A servo motor stands on a tall pillar of a palletizing robot's gearbox, and this part carries its torque down to the gears. Depths run from the motor's flange face. The shaft is 35 mm in diameter and ends at 79 mm, with a 10 x 8 x 50 mm key and an M12 end thread; a collar on the shaft ends at 8 mm. The driven gear has 40 teeth, module 3 and 20° pressure angle, lies 94.5 mm away and spans 142 to 172 mm. Peak torque is 91 N m at speeds to 2540 rpm, in grease. The pillar's bore is 86 mm, and its floor lies at 183 mm. Make 150 a year.

The centre distance gives 23 teeth and 75 mm over the tips, so the pinion passes down the 86 mm pillar with its motor. The teeth are 34 mm long and overlap the driven gear by 2 mm at each end.

The shaft ends 63 mm short of the gear, so the part is a long sleeve, 166 mm overall, from the shaft's collar down to 174 mm. Its upper 73 mm is bored 35 mm with a keyway. Below that, a 45 mm well takes a washer and the M12 screw, which draw the pinion onto the collar. The bore stops 2 mm beyond the shaft's end, so the washer clamps the pinion and not the shaft.

The 56 mm shank has a 5.5 mm wall round the well. A peak mesh force of 2.8 kN bends it there with about 21 MPa. The teeth see about 90 MPa, and 16MnCr5 is case hardened for wear.

The model, in CadQuery:

```python
"""Waist pinion. z = 0 is its toothed end, 174 mm below the motor's flange face, and z runs up toward the motor."""

import math
import cadquery as cq


def polar(radius, angle):
    return radius * math.cos(math.radians(angle)), radius * math.sin(math.radians(angle))


WAIST_MOTOR_SHAFT, WAIST_MOTOR_KEY = 35, (10, 8, 50)  # IEC flange FF215
MOTOR_COLLAR = 8
WAIST_MODULE, WAIST_TEETH = 3, (88, 40, 23)  # centre gear, idler, pinion
WAIST_GEAR_Z, WAIST_FACE = 394, 30
WAIST_MOTOR_Z = 566
BACKLASH, PRESSURE_ANGLE = 0.15, 20


def tips(module, teeth):
    return module * (teeth + 2)


WAIST_PINION_Z = WAIST_GEAR_Z - 2
WAIST_PINION_LENGTH, WAIST_PINION_WELL = WAIST_MOTOR_Z - MOTOR_COLLAR - WAIST_PINION_Z, 93


def toothed(module, teeth, z):
    """The outline of an involute gear, with a tooth on +x; it stands a little over the tips, which the blank sets."""
    alpha, pitch = math.radians(PRESSURE_ANGLE), module * teeth / 2
    base, root, tip = pitch * math.cos(alpha), pitch - 1.25 * module, pitch + 1.1 * module
    low = max(base, root + 0.3 * module)

    def half(r):
        angle = math.acos(base / r)
        return math.degrees((math.pi * module / 2 - BACKLASH) / (2 * pitch) + math.tan(alpha) - alpha - math.tan(angle) + angle)

    radii = [low + (tip - low) * k / 4 for k in range(5)]
    foot = half(low) + math.degrees(0.15 * module / root)
    wire = cq.Workplane("XY", origin=(0, 0, z)).moveTo(*polar(root, -foot))
    for k in range(teeth):
        middle = 360 * k / teeth
        wire = (
            wire.lineTo(*polar(low, middle - half(low)))
            .spline([polar(r, middle - half(r)) for r in radii[1:]], includeCurrent=True)
            .lineTo(*polar(tip, middle + half(tip)))
            .spline([polar(r, middle + half(r)) for r in radii[-2::-1]], includeCurrent=True)
            .lineTo(*polar(root, middle + foot))
            .threePointArc(polar(root, middle + 180 / teeth), polar(root, middle + 360 / teeth - foot))
        )
    return wire.close()


length, well, chamfer = WAIST_PINION_LENGTH, WAIST_PINION_WELL, 0.5
tip, shoulder = tips(WAIST_MODULE, WAIST_TEETH[2]) / 2, WAIST_FACE + 4
hub, recess, shaft = 56 / 2, 45 / 2, WAIST_MOTOR_SHAFT / 2

# The corners (radius, z) of the outside, then of the bore, with every proud edge chamfered.
blank = (
    cq.Workplane("XZ")
    .polyline([
        (tip - chamfer, 0),
        (tip, chamfer),
        (tip, shoulder - chamfer),
        (tip - chamfer, shoulder),
        (hub, shoulder),
        (hub, length - chamfer),
        (hub - chamfer, length),
        (shaft + chamfer, length),
        (shaft, length - chamfer),
        (shaft, well + chamfer),
        (shaft + chamfer, well),
        (recess, well),
        (recess, chamfer),
        (recess + chamfer, 0),
    ])
    .close()
    .revolve(360, (0, 0, 0), (0, 1, 0))
)

width, reach = WAIST_MOTOR_KEY[0], shaft + WAIST_MOTOR_KEY[1] * 0.4 + 0.4
keyway = (
    cq.Workplane("XY", origin=(0, 0, well))
    .box(reach, width, length - well, centered=(False, True, False))
)

result = toothed(WAIST_MODULE, WAIST_TEETH[2], -1).extrude(300).intersect(blank).cut(keyway)
```
